Needed: the sliding shoe under each jaw of a two-jaw gripper, 200 a year. It takes all of the jaw's tilting load and can be replaced when worn.

Datum: the jaw tongue's inner end is y = 0, its middle x = 0, and the surface the shoe runs on is z = 0. The channel is 22 mm wide and 3.5 mm high, in hard anodised aluminium, greased; its coat takes 0.025 mm of the width. There is room from y = -8.5 to 16.

The tongue is 6.4 mm wide and 13.5 mm long, and ends at z = 2.5, with M2.5 threads at y = 4.4 and 10.6. A drive lug, 3 mm square, comes up from below to z = 1.35 at y = -1.2. It stands at x = -6.5 under one jaw and at x = -1.5 under the other. It pushes with 35 N.

At the pads, 18 N acts along y, 104 mm above the channel and 51 mm aside. The pads may rock 0.3 mm each way.

Rocking at the pads sets both length and play. I use 24 mm of the 24.5 available. With 0.03 mm of play in height, the pads move 0.03 x 104 / 24 = 0.13 mm each way.

Such play needs ground faces, so the shoe is milled from stainless 303 and ground on both running faces to 3.47 mm. Its width is 21.93 mm, which leaves 0.045 mm at the sides after the channel's coating. That play lets the shoe turn as well: its straight sides are 22 mm long, so the pads, 51 mm aside, move another 0.045 x 51 / 22 = 0.10 mm. In all they rock 0.23 mm each way, within the 0.3 mm allowed. With 0.06 mm of play in height and 0.065 mm at the sides, they would rock 0.26 + 0.15 = 0.41 mm, which is 0.11 mm too much. The end load is 18 x 104 / 24 = 78 N.

A keyway 6.43 mm wide fits the tongue with 0.03 mm of play, so the key takes the twist, and the two screws hold the tongue down against the tilting. Their heads are countersunk below the running face.

The lug engages a groove 3.03 mm wide and 1.5 mm deep. It runs across the full width, so one shoe serves both jaws although their lugs stand at different places. Where groove and keyway cross, about 1 mm of steel remains. Chamfers at the groove's mouth lead the lug in.

CAD program (build123d, mm):

```python
"""Slider. Keyed and screwed under the jaw's tongue; the rack's lug drives it by the cross groove."""

from build123d import *

CLOSE_HOLE = 2.7
SINK_D = 5.8
LEAD_IN = 0.3
BODY_H = 29.2
FLOOR_T = 4.8
SEAT_H = 16.5  # like the other heights under the channel, it cancels out in KEY_FLOOR
BACK_T = 6
BOSS_H = 13.5
GUIDE_W, GUIDE_L = 35, 94
GUIDE_T, KEEPER_T = 7, 2.5
CHANNEL_W, CHANNEL_H = 22, 3.5
SLIDE_PLAY, SIDE_PLAY = 0.03, 0.07  # the coat takes 0.025 of the side play and none of the other; the play in height rocks the pads 0.13 each way, the side play another 0.10
SLIDER_W, SLIDER_T = CHANNEL_W - SIDE_PLAY, CHANNEL_H - SLIDE_PLAY
SLIDER_L, SLIDER_FRONT, SLIDER_R = 24, -8.2, 1
KEY_PLAY, GROOVE_DEPTH = 0.03, 1.5  # keyway for the tongue, cross groove for the rack's lug
JAW_GAP = 0.2
TONGUE_W, TONGUE_H = 6.4, 4.7
TONGUE_SCREWS = [(0, 4.4), (0, 10.6)]
RACK_LUG = 3
RACK_LUG_Y = -1.2
BACK_Z = BOSS_H
FLOOR_Z = BACK_Z + BACK_T
BODY_Z = FLOOR_Z + FLOOR_T
FLANGE_Z = BODY_Z + BODY_H
KEEPER_Z = FLANGE_Z + SEAT_H
GUIDE_Z = KEEPER_Z + KEEPER_T
JAW_Z = GUIDE_Z + GUIDE_T + JAW_GAP
SLIDER_Z = GUIDE_Z + SLIDE_PLAY / 2
KEY_FLOOR = JAW_Z - TONGUE_H - SLIDER_Z
ON_FLOOR = (Align.CENTER, Align.CENTER, Align.MIN)


def below(z, points):
    """Places for holes that go up from height z."""
    return [Location((x, y, z), (180, 0, 0)) for x, y in points]


with BuildPart() as slider:
    with BuildSketch():
        with Locations((0, SLIDER_FRONT + SLIDER_L / 2)):
            RectangleRounded(SLIDER_W, SLIDER_L, SLIDER_R)
    extrude(amount=SLIDER_T)
    with Locations((0, 0, KEY_FLOOR)):
        Box(TONGUE_W + KEY_PLAY, GUIDE_L, SLIDER_T, align=ON_FLOOR, mode=Mode.SUBTRACT)
    with Locations((0, RACK_LUG_Y)):
        Box(GUIDE_W, RACK_LUG + KEY_PLAY, GROOVE_DEPTH, align=ON_FLOOR, mode=Mode.SUBTRACT)
    chamfer(slider.edges().group_by(Axis.Z)[0].filter_by(Axis.X).sort_by(Axis.Y)[1:3], LEAD_IN)
    with Locations(below(0, TONGUE_SCREWS)):
        CounterSinkHole(CLOSE_HOLE / 2, SINK_D / 2, SLIDER_T, 90)

result = slider.part
```
